This section closes the left end of a three-pole, 660 V changeover knife switch and carries the left pole's contacts. Measure from the shaft axis and the left pole's plane.

- Shaft: a 46 mm drum starts 32.4 mm left of the pole; a 30 mm journal continues to 37.5 mm. End float is 0.6 mm each way.
- A 49 mm long plate turns with the shaft, 15.5 to 17 mm left of the pole.
- A copper blade, 122 mm long and 24 mm wide, turns with it, 2.5 to 6.5 mm left of the pole when closed. It stands upright at off and leans 45° to either side when on.
- Three 5 mm copper contacts lie on the pole's plane. Their 35 mm terminals leave at the back at axis height, and at the front 36 mm above and below.
- Two M6 studs, 43 mm before and behind the axis, clamp contacts and housing. The right neighbour has a flat face with 15.2 mm sockets, 10.4 mm deep.
- Earthed end plate: inner face 37.5 mm left, 2.5 mm thick, 105.5 mm wide, top 56 mm above the axis.
- Arc chutes enter above and below on tongues 68.2 mm long. Their cheeks reach 19 mm left of the pole. Spring latches at both ends of each chute hook under ledges 50 mm above and below the axis, about 14.5 to 17.5 mm left of the pole.
- Arcs, dust, condensation.
- 20,000 a year.

Clamped copper and nearby arcs rule out a thermoplastic, which would creep and soften. I use BMC, compression moulded along the shaft, with every chamber open toward the seam and drafted.

The contact seats are 4.7 mm deep. The 5 mm copper therefore stands 0.3 mm proud, and the studs clamp the contacts before the housing faces meet. Tubes 15 mm across carry the studs about 10 mm past the seam, so no straight air path leads from contact to stud there.

The end wall is 4.5 mm thick. Its inner face stops the drum after 0.6 mm, and a 30.4 mm hole takes the journal. The drum runs in a bore of 46.4 mm at its narrowest. Beside it a counterbore of about 49.9 mm gives the turning plate its own track.

A lip 2.5 mm deep surrounds the end plate's top and sides with 0.2 mm of play and locates it; below, it is open for the plate to continue downward. The chute windows are 69 mm long at the seam; with the draft, the tongues keep about 0.2 mm at each end.

The model, in CadQuery:

```python
"""Left section. The shaft axis is x = y = 0, with x to the back, y up and z to the right.

z = 0 is the end plate's inner face, so the pole's plane is z = 37.5. SHAFT_Z and PLATE_TOP are heights above the mounting panel.
"""

from math import radians, tan
import cadquery as cq

PITCH = 65
SHAFT_Z = 120.5
DRAFT, ROUND_DRAFT = 0.5, 1
PLAY = 0.2  # the usual clearance of a moulded or punched fit
BODY_W, BODY_H, BODY_R, WALL = 113, 120, 8, 4.3
BODY_END = 102.5
WINDOW_W, WINDOW_L = 47, 69
CHAMBER_LEFT = 33
BEARING_D, BEARING_FROM = 58, 14
TRACK_D, TRACK_TO = 50.2, 23.5  # a dry counterbore beside the bearing, in which the turning plate's ends ride
RIB_FROM, RIB_TO = 20, 26  # where the faces of the slanting ribs meet
GUSSET = 11  # lands for the contacts in the chambers' corners
SEAM_GAP = 0.3  # a pole's three contacts stand this far out of their seats, so that the studs clamp each of them
CATCH_UP, CATCH_FROM, CATCH_W, GUIDE_W = 50, 12.5, 6, 3.5  # ledges for the chutes' latches and guides for their cheeks
STUD_Y = 43
STUD_HOLE = 6.6
BOSS_D, SPIGOT_D, SPIGOT_L = 22, 15, 10  # the spigots sleeve the studs across each seam
PLATE_W, PLATE_T, PLATE_TOP, PLATE_R = 105.5, 2.5, 176.5, 4.5
CONTACT_T = 5
TERMINAL_W = 35
TERMINAL_END = 104
ROWS = 72
ROW_IN, ROW_OUT = (ROWS - TERMINAL_W) / 2, (ROWS + TERMINAL_W) / 2
SHOULDER = BODY_W / 2 - WALL - PLAY
CROTCH = SPIGOT_D / 2 + PLAY
KNIFE_Y, KNIFE_RAKE, HEEL_UP = 26, 5, 30  # the contacts' knife edges: the tip leads, so that the blades leave it last
KNIFE_TIP, KNIFE_HEEL, FORK_HEEL = ((KNIFE_Y + (ROW_OUT - up) * tan(radians(KNIFE_RAKE)), up) for up in (ROW_OUT, HEEL_UP, CROTCH))
EAR_Y, EAR_UP = 46, 12
DIRECTION_OUTLINE = [(TERMINAL_END, ROW_IN, 1), (TERMINAL_END, ROW_OUT, 1), (*KNIFE_TIP, 2.5), (*KNIFE_HEEL, 2.5),
                     (EAR_Y, EAR_UP, 2.5), (SHOULDER, EAR_UP, 2), (SHOULDER, ROW_IN, 2)]
FORK_ARM = [(TERMINAL_END, TERMINAL_W / 2, 1), (SHOULDER + ROWS / 2, TERMINAL_W / 2, 5), (SHOULDER, ROW_OUT, 3),
            (*KNIFE_TIP, 2.5), (*FORK_HEEL, 2.5)]
SHAFT_D = 46
JOURNAL_D = 30
CHUTE_W = 35
FIBRE_T = 1.5


def both_sides(half):
    """Completes an outline that is symmetric about x = 0."""
    return half + [(-x, y, r) for x, y, r in reversed(half) if x]


def rounded(corners, z):
    """A wire at height z from corners (x, y, radius)."""
    wire = cq.Wire.makePolygon([cq.Vector(x, y, z) for x, y, r in corners], close=True)
    for x, y, r in corners:
        if r:
            point = cq.Vector(x, y, z)
            corner = min(wire.Vertices(), key=lambda v: (v.Center() - point).Length)
            wire = wire.fillet2D(r, [corner])
    return wire


def at(z):
    """A workplane at height z."""
    return cq.Workplane("XY", origin=(0, 0, z))


def at_studs(z, d):
    return at(z).rarray(2 * STUD_Y, 1, 2, 1).circle(d / 2)


def half_pole(pole, chamber, bore_from):
    """Half a pole's housing along z, from the mould's parting to the seam, with the seats of the contacts."""
    land, floor = pole - CONTACT_T / 2, pole - chamber
    seam = land + CONTACT_T - SEAM_GAP
    side, roof = SHOULDER + PLAY, ROW_OUT + PLAY

    body = at(0).placeSketch(cq.Sketch().rect(BODY_W, BODY_H).vertices().fillet(BODY_R)).extrude(seam, taper=DRAFT)

    # rooms between the ribs, and beside the studs' bosses
    room = rounded(both_sides([
        (side - GUSSET, -roof, 3), (side, GUSSET - roof, 3),
        (side, RIB_FROM - side, 0), (RIB_FROM, 0, 0), (side, side - RIB_FROM, 0),
        (side, roof - GUSSET, 3), (side - GUSSET, roof, 3),
    ]), seam)
    body = body.cut(cq.Workplane().newObject([room]).toPending().extrude(floor - seam, taper=DRAFT))
    pockets = (
        at(seam)
        .polyline([(RIB_TO + BOSS_D / 2, BOSS_D / 2), (side, BOSS_D / 2), (side, side - RIB_TO)])
        .close()
        .extrude(floor - seam, taper=DRAFT)
        .mirror("XZ", union=True)
        .mirror("YZ", union=True)
    )
    body = body.cut(pockets)

    # bearing, catches, windows and guides
    body = body.union(at(floor).circle(BEARING_D / 2).extrude(chamber - BEARING_FROM, taper=ROUND_DRAFT))
    body = body.union(
        at(floor)
        .rarray(WINDOW_L + CATCH_W / 2, CATCH_UP + ROW_OUT + 1, 2, 2)
        .rect(CATCH_W, ROW_OUT + 1 - CATCH_UP)
        .extrude(chamber - CATCH_FROM, taper=DRAFT)
    )
    body = body.cut(
        at(seam)
        .rarray(1, BODY_H, 1, 2)
        .rect(WINDOW_L, BODY_H - 2 * CATCH_UP + 4)
        .extrude(-(seam - pole + min(WINDOW_W / 2, chamber)), taper=DRAFT)
    )
    body = body.union(
        at(floor)
        .rarray(WINDOW_L, CATCH_UP + ROW_OUT + 1, 2, 2)
        .rect(2 * GUIDE_W, ROW_OUT + 1 - CATCH_UP)
        .extrude(chamber - CHUTE_W / 2 - FIBRE_T - 2 * PLAY, taper=DRAFT)
    )

    # bore and track
    bore_r = SHAFT_D / 2 + PLAY + (seam - bore_from) * tan(radians(ROUND_DRAFT))
    body = body.cut(at(seam).circle(bore_r).extrude(bore_from - seam, taper=ROUND_DRAFT))
    body = body.cut(at(seam).circle(TRACK_D / 2).extrude(-(seam - pole + TRACK_TO), taper=DRAFT))

    # seats of the three contacts
    outlines = [
        FORK_ARM + [(x, -y, r) for x, y, r in reversed(FORK_ARM)],
        [(-x, -y, r) for x, y, r in DIRECTION_OUTLINE],
        [(-x, y, r) for x, y, r in reversed(DIRECTION_OUTLINE)],
    ]
    contacts = [wire for outline in outlines for wire in rounded(outline, seam).offset2D(PLAY)]
    body = body.cut(cq.Workplane().newObject(contacts).toPending().extrude(land - seam, taper=DRAFT))

    # spigots and stud holes
    body = body.union(at_studs(land, SPIGOT_D).extrude(CONTACT_T + SPIGOT_L, taper=DRAFT))
    mouth = land + CONTACT_T + SPIGOT_L
    return body.cut(at_studs(mouth, STUD_HOLE + 2 * mouth * tan(radians(DRAFT))).extrude(-mouth, taper=DRAFT))


def plate_lip():
    """The rim of an end section round the top and sides of its plate."""
    plate = (
        at(-PLATE_T)
        .center(0, PLATE_TOP / 2 - SHAFT_Z)
        .rect(PLATE_W + 2 * PLAY, PLATE_TOP + 2 * PLAY)
        .extrude(PLATE_T)
        .edges("|Z")
        .fillet(PLATE_R)
    )
    return (
        at(-PLATE_T)
        .rect(BODY_W, BODY_H)
        .extrude(PLATE_T)
        .edges("|Z")
        .fillet(BODY_R)
        .cut(plate)
        .cut(at(-PLATE_T).center(0, -BODY_H / 2).rect(BODY_W, 2 * BODY_R).extrude(PLATE_T))
    )


pole = BODY_END - PITCH
result = (
    half_pole(pole, CHAMBER_LEFT, bore_from=pole - CHAMBER_LEFT)
    .union(plate_lip())
    .cut(at(0).circle(JOURNAL_D / 2 + PLAY).extrude(pole - CHAMBER_LEFT, taper=-ROUND_DRAFT))
)
```
